Four of the legs under a waste shredder need a foot that spreads their load on a concrete floor and lets the site anchor the machine there. The leg is a 100 mm square tube, closed at its top by the deck, and its lower end stands 10 above the floor; from three of its sides run ties 100 wide, in line with the leg and with their undersides 80 above the floor, and the holes for the floor anchors, 14 in diameter, are drilled into the concrete through the foot once the machine stands. Each foot carries up to 23 kN, in dust and wet waste under a roof, and 160 are needed a year.

This is a flat square of S235, cut by laser with all its holes, welded under the leg and painted with the platform. Its thickness is the 10 mm between leg and floor.

The four anchor holes decide its size. They stand on a square of 130, so each centre is 65 from the leg's middle lines and 15 outside the faces of the ties. A 14 mm drill held upright therefore passes the ties with 8 mm to spare. Holes in line with the leg's sides would lie under the ties on three of them. The plate is 170 square, which leaves 20 from each hole's centre to the edges.

The anchor holes are 16, so that the concrete can be drilled through them. A masonry drill of 14 measures up to about 14.5 over its carbide tip, and wouldn't pass a hole of 14.

On the floor, 23,000 / 170² makes 0.8 MPa, which is little for concrete.

A 10 mm hole in the middle vents the leg. Without it the tube would be shut at both ends, and hot air would blow out through the last weld.

CAD program (CadQuery, mm):

```python
"""Anchor plate."""

import cadquery as cq

FOOT_T, ANCHOR_PLATE, ANCHOR_PITCH, ANCHOR_HOLE = 10, 170, 130, 16  # a 14 mm masonry drill passes the holes

result = (
    cq.Workplane("XY")
    .box(ANCHOR_PLATE, ANCHOR_PLATE, FOOT_T, centered=(True, True, False))
    .faces(">Z")
    .workplane(origin=(0, 0, FOOT_T))
    .rarray(ANCHOR_PITCH, ANCHOR_PITCH, 2, 2)
    .hole(ANCHOR_HOLE)
    .faces(">Z")
    .workplane(origin=(0, 0, FOOT_T))
    .hole(10)
)
```
